Main plate of a small two-wheel robot car. Datum: middle of the axle line; x along the axle, y rearward.
- Wheels: 65 diameter, from x 46.5 outward on both sides, axle 11.7 below the plate.
- Gearboxes: touch the underside at x ±32.
- Four hanging plates, 3 thick and 11.5 wide with 16 wide heads, at x ±21.1 and ±42.9, y 20. The heads rest on top.
- Posts: M3 at x ±32.5, y ±39.5.
- Caster spacers: M3 at x ±14.2, y -50, -27, 35 and 58.
- Slotted discs, 25 diameter and 3 thick, on the axle at x ±15.2. A fork sensor 14 x 6.5 reaches down over each.
- Four motor leads pass up ahead of the axle.
- Users add boards and sensors; hole patterns change each season without new tools.
- Carries about 8 N, indoors. Must turn within a 180 circle.
- 20,000 a year.

Hole patterns that change without tooling point to laser cutting, and 3 mm acrylic is stiff enough for 8 N and insulates boards.

The outline is a 135 mm circle, so its edge stays well inside the turning circle. Two bays make room for the wheels and leave a waist 87 wide, 3 mm from each wheel's inner face. The ears' corners are rounded by 3 mm.

The inboard hanging plates pass through slots of 3.3 x 11.8, and their heads overlap each end by 2.1. The outboard ones fall on the waist's edge, so their slots become open notches.

Over each disc, a 7 x 19.5 window for the disc crosses a 14.5 x 7.5 window for the sensor. The web to the neighbouring oval hole is 1.55, about half the sheet, and needs care in handling.

M3 holes are 3.2. The leads get a 16.5 hole 17.5 ahead of the axle, and 22 spare 3 mm holes at front and rear take sensors.

CAD program (FreeCAD, mm):

```python
"""Lower deck. Its underside is at z = 0, which lies 11.7 above the axle; x and y are the brief's."""

from math import radians, tan
import FreeCAD as App
import Part
from FreeCAD import Vector

M3_HOLE = 3.2
SHEET = 3
DECK_D = 135
POST_X, POST_Y = 32.5, 39.5
WAIST_X, WAIST_Y, EAR_SLOPE, EAR_R = 43.5, 36, 7, 3
CABLE_HOLE_D, CABLE_HOLE_Y = 16.5, -17.5
OVAL_X, OVAL_L, OVAL_W = 4, 4.8, 3.8  # they leave a web of half the sheet to the windows
DISC_X = 15.2
DISC_WINDOW, SENSOR_WINDOW = (7, 19.5), (14.5, 7.5)  # for an ITR9608 fork, 14 x 6.5 with a gap of 5
SPARE_D = 3
SPARE_HOLES = [(0, -63.5), (0, -53.5), (14.7, -62.8), (19, -53.7), (22.5, -58.8), (32.5, -54), (41.5, -47.7),
               (8, 50.5), (22, 51.5), (23, 58), (33, 53.5), (42.5, 47)]
STEM_W = 11.5
BRACKET_PLAY = 0.3
BOX_X = 32
BOX_W = 18.8
MOUNT_X = 20
FRONT_CASTER_Y = -38.5
REAR_CASTER_Y = 46.5
CASTER_HOLES = (28.4, 23)
SIDES = (1, -1)


def prism(corners):
    """A block as thick as the sheet, through corners (x, y)."""
    points = [Vector(x, y, 0) for x, y in corners]
    return Part.Face(Part.makePolygon(points + points[:1])).extrude(Vector(0, 0, SHEET))


def hole(diameter, x, y):
    return Part.makeCylinder(diameter / 2, SHEET, Vector(x, y, 0))


def window(length, width, x, y):
    """A rectangular opening centred on (x, y)."""
    return Part.makeBox(length, width, SHEET, Vector(x - length / 2, y - width / 2, 0))


def oval(length, width, x, y):
    """A round-ended opening along x, centred on (x, y)."""
    r = width / 2
    left, right = x - length / 2 + r, x + length / 2 - r
    a, b = Vector(left, y - r, 0), Vector(right, y - r, 0)
    c, d = Vector(right, y + r, 0), Vector(left, y + r, 0)
    wire = Part.Wire([
        Part.LineSegment(a, b).toShape(),
        Part.Arc(b, Vector(right + r, y, 0), c).toShape(),
        Part.LineSegment(c, d).toShape(),
        Part.Arc(d, Vector(left - r, y, 0), a).toShape(),
    ])
    return Part.Face(wire).extrude(Vector(0, 0, SHEET))


POSTS = [(x * POST_X, y * POST_Y) for y in (-1, 1) for x in SIDES]
CASTER_CORNERS = [(x * CASTER_HOLES[0] / 2, y * CASTER_HOLES[1] / 2) for y in (-1, 1) for x in SIDES]
SPACERS = [(x, middle + y) for middle in (FRONT_CASTER_Y, REAR_CASTER_Y) for x, y in CASTER_CORNERS]
BRACKET_OFFSET = (BOX_W + SHEET) / 2

reach = DECK_D / 2 + 1  # just past the rim
ear_y = WAIST_Y + (reach - WAIST_X) * tan(radians(EAR_SLOPE))
deck = Part.makeCylinder(DECK_D / 2, SHEET)
for side in SIDES:
    bay = [(side * WAIST_X, -WAIST_Y), (side * reach, -ear_y), (side * reach, ear_y), (side * WAIST_X, WAIST_Y)]
    deck = deck.cut(prism(bay))
ear_tips = [e for e in deck.Edges
            if abs(e.CenterOfMass.z - SHEET / 2) < 0.01 and abs(e.CenterOfMass.x) > WAIST_X + 1]
deck = deck.makeFillet(EAR_R, ear_tips)

openings = [hole(CABLE_HOLE_D, 0, CABLE_HOLE_Y)]
openings += [hole(M3_HOLE, x, y) for x, y in POSTS + SPACERS]
openings += [hole(SPARE_D, x, y) for x, y in sorted({(side * x, y) for x, y in SPARE_HOLES for side in SIDES})]
for side in SIDES:
    openings.append(oval(OVAL_L, OVAL_W, side * OVAL_X, 0))
    # Cross windows for the encoder discs and their fork sensors
    openings.append(window(*DISC_WINDOW, side * DISC_X, 0))
    openings.append(window(*SENSOR_WINDOW, side * DISC_X, 0))
    # A slot and an edge notch for each pair of brackets
    for offset in (-BRACKET_OFFSET, BRACKET_OFFSET):
        openings.append(window(SHEET + BRACKET_PLAY, STEM_W + BRACKET_PLAY, side * BOX_X + offset, MOUNT_X))

result = deck.cut(openings).removeSplitter()
Part.show(result)
```
